- Closes the battery compartment under a toddlers' talking toy. Only a tool may open it, and any loose fastener must stay with the door.
- Heights are from the toy's underside, upward; lengths are from the middle of the opening.
- Seat in the shell: 73 x 64 mm, 2 mm deep. The shell's floor is 2.4 mm thick.
- At one 64 mm edge, two openings 11 mm wide, 15 mm either side of the centre line, lead 3 mm out over the floor.
- On the other side, 29.5 mm from the middle, a round well, 9.4 mm across for the first 2 mm above the seat and 6.8 mm beyond, leads up to an M3 brass insert, 4 mm long, whose face is at 8 mm.
- Three AA cells lie parallel to the 64 mm side, at -19.5, -4.5 and +10.5 mm (plus is toward the insert). Their undersides are at about 3.45 mm, and the door must keep them in their cradles.
- Parents change the cells; 200,000 a year.

One edge can hook and the other can be screwed, so a single screw is enough. The door is moulded in ABS, a 2 mm plate with 0.2 mm of room all round. Two tabs, 10 mm wide, reach 2.2 mm over the shell's floor, and the door tilts in under them.

The screw is an M3 x 10, waisted to 2.2 mm for the 6 mm under its head. A 6 mm tube on the door carries it up to the insert. At the tube's foot is a 1.6 mm lip, which is tapped after moulding. The screw is wound through this lip once. After that its thread hangs in the tube's 3.4 mm bore and can't drop out when the door is opened.

Two cross ribs, 40 mm long and 1.2 mm thick, end 0.2 mm below the cells and hold all three up. The mould is gated at a tab's tip, which is hidden inside the toy.

The model, in FreeCAD:

```python
"""Battery door. The origin lies 3 mm below the toy's underside, and 4.5 mm from the opening's middle toward the tabs."""

from math import radians, sqrt, tan

import FreeCAD as App
import Part
from FreeCAD import Vector

WALL = 2
SHELL = 2.4
RIB = 1.2
PLAY = 0.2
DRAFT = 1
UNDERSIDE = 3
FLOOR = UNDERSIDE + SHELL
CELL_D = 14.3
CELL_Z = 13.6
BAY_WIDE = 46
DOOR_X, DOOR_WIDE, DOOR_LONG, DOOR_SCREW, DOOR_TOP = 4.5, 73, 64, (34, 0), UNDERSIDE + WALL
DOOR_TABS = [(DOOR_X - DOOR_WIDE / 2, y) for y in (-15, 15)]
CRADLES = [(0, y) for y in (-14, 14)]
DOOR_M = 3
WAIST_LONG = 6
DOOR_LIP = 1.6
INSERT_Z = DOOR_TOP + WAIST_LONG


def post(d, root, tip, draft=DRAFT):
    """A round boss or core pin from z = root to z = tip, d across at its tip."""
    high = abs(tip - root)
    root_r = d / 2 + high * tan(radians(draft))
    return Part.makeCone(root_r, d / 2, high, Vector(*DOOR_SCREW, root), Vector(0, 0, tip - root))


wide = DOOR_WIDE - 2 * PLAY
long = DOOR_LONG - 2 * PLAY
part = Part.makeBox(wide, long, WALL, Vector(DOOR_X - wide / 2, -long / 2, UNDERSIDE))
corners = [e for e in part.Edges if abs(e.Vertexes[0].Z - e.Vertexes[1].Z) > WALL / 2]
part = part.makeFillet(1, corners)

for x, y in DOOR_TABS:
    outline = Part.makePolygon([
        Vector(x + 1, y - 5, FLOOR + WALL),
        Vector(x - 2.2, y - 5, FLOOR + WALL),
        Vector(x - 2.2, y - 5, FLOOR + PLAY),
        Vector(x + PLAY, y - 5, FLOOR + PLAY),
        Vector(x + PLAY, y - 5, DOOR_TOP),
        Vector(x + 2, y - 5, DOOR_TOP),
        Vector(x + 2, y - 5, FLOOR + WALL - 1),
    ])
    rounding = Part.Arc(
        Vector(x + 2, y - 5, FLOOR + WALL - 1),
        Vector(x + 1 + sqrt(0.5), y - 5, FLOOR + WALL - 1 + sqrt(0.5)),
        Vector(x + 1, y - 5, FLOOR + WALL),
    ).toShape()
    tab = Part.Face(Part.Wire(outline.Edges + [rounding])).extrude(Vector(0, 10, 0))
    part = part.fuse(tab)

# ribs that keep the cells in their cradles
rib_high = CELL_Z - CELL_D / 2 - PLAY - DOOR_TOP
rib_flare = 2 * rib_high * tan(radians(DRAFT))
tip_x, tip_y = (BAY_WIDE - 6) / 2, RIB / 2
root_x, root_y = tip_x + rib_flare / 2, tip_y + rib_flare / 2
# a wedge narrows along y, so it is turned to stand along z
rib = Part.makeWedge(
    -root_x, 0, -root_y, -tip_y, -tip_x,
    root_x, rib_high, root_y, tip_y, tip_x,
).rotated(Vector(0, 0, 0), Vector(1, 0, 0), 90)
part = part.multiFuse([rib.translated(Vector(x, y, DOOR_TOP)) for x, y in CRADLES])

# the screw is wound through a tapped lip, and its thread stays caught in the tube behind it
part = (
    part.fuse(post(8.8, DOOR_TOP, DOOR_TOP + DOOR_LIP, draft=8))
    .fuse(post(6, DOOR_TOP, INSERT_Z))
    .cut(post(6.2, UNDERSIDE, DOOR_TOP))
    .cut(post(3.4, INSERT_Z, DOOR_TOP + DOOR_LIP))
    .cut(Part.makeCylinder(DOOR_M / 2, INSERT_Z, Vector(*DOOR_SCREW, 0)))
)

result = part.removeSplitter()
Part.show(result)
```
